An encoder rides on the motor's shaft and must be kept from turning, yet be free to follow the shaft. When warm, the aluminium housing outgrows the shaft by about 0.13 mm lengthwise, and the shaft may run out by a few hundredths.

Sizes in x and y are from the shaft's axis.
- Housing side: two M3 pads at (14, ±24).
- Encoder side: two M3 pads at (±24, 14), facing the first two, so your part lies in one plane between them.
- The encoder's 30 mm boss passes through the middle.
- Free height: 3.5 mm toward the housing, 0.7 mm toward the encoder. The cover's wall is at 37 mm radius.

Bearing drag is about 10 N·mm. Under it the encoder may turn by no more than half a 17-bit step, so 24 µrad. It sees about 87 °C and endless small movement. 8,000 a year.

Stiff round the shaft and soft in every other useful direction: a flat spring with straight arms does this without play or wear. It is stamped in one stroke from 0.3 mm hard 301 strip, so nothing needs bending or heat treatment.

A ring, 44 mm outside and 33 mm inside, clears the boss by 1.5 mm. Two pairs of parallel arms leave it at right angles, one pair to each side's screws. Each arm is 1.6 mm wide and about 22.5 mm long, 24 mm off the axis.

Twist only pulls and pushes the arms along their length. Stiffness is 190,000 × 0.48/22.5 × 24² for two pairs of two in series, about 2.3 × 10⁶ N·mm/rad. So 10 N·mm turns it about 4 µrad in the arms; the lugs that carry them bend too, and add about 3.

Along the shaft the arms bend across 0.3 mm. That is about 0.7 N/mm, or 0.1 N for the 0.13 mm. Inside corners have R0.5 against fatigue.

The model, in build123d:

```python
"""Encoder coupling."""

import math
from build123d import *

TAPS = {3: (0.5, 3.4), 4: (0.7, 4.5), 6: (1, 6.6), 8: (1.25, 9)}  # thread: pitch, clearance hole
COUPLING_T = 0.3
COUPLING_OD = 44
COUPLING_ID = 33
ARM_AT, ARM_W, ARM_ROOT, ARM_LUG_W, EYE_AT, EYE_D = 24, 1.6, 12, 6, 14, 7
BASE_SCREWS = [(EYE_AT, ARM_AT), (EYE_AT, -ARM_AT)]  # into the rear bracket; they aren't opposite, so the unit goes on one way only
COUPLING_SCREWS = [(ARM_AT, EYE_AT), (-ARM_AT, EYE_AT)]  # into the encoder's base


def coupling_flat():
    """A stiff ring with two pairs of parallel arms, to the bracket and to the encoder: each pair gives way across itself and along the shaft, but not round it."""
    with BuildSketch() as flat:
        Circle(COUPLING_OD / 2)
        with PolarLocations(0, 2, 0, 180):
            with Locations((-ARM_ROOT, 0)):
                Rectangle(ARM_LUG_W, 2 * ARM_AT + ARM_W, align=(Align.MAX, Align.CENTER))
            with Locations((-ARM_ROOT, ARM_AT), (-ARM_ROOT, -ARM_AT)):
                Rectangle(ARM_ROOT + EYE_AT, ARM_W, align=(Align.MIN, Align.CENTER))
        with Locations(*BASE_SCREWS, *COUPLING_SCREWS):
            Circle(EYE_D / 2)
        fillet(flat.vertices().filter_by(lambda v: min(math.dist((v.X, v.Y), eye) for eye in BASE_SCREWS + COUPLING_SCREWS) > EYE_D / 2 + 0.1
                                         or ARM_AT - ARM_W < max(abs(v.X), abs(v.Y)) < ARM_AT + ARM_W), 0.5)
        Circle(COUPLING_ID / 2, mode=Mode.SUBTRACT)
        with Locations(*BASE_SCREWS, *COUPLING_SCREWS):
            Circle(TAPS[3][1] / 2, mode=Mode.SUBTRACT)
    return flat.sketch


with BuildPart() as coupling:
    extrude(coupling_flat(), amount=COUPLING_T)

result = coupling.part
```
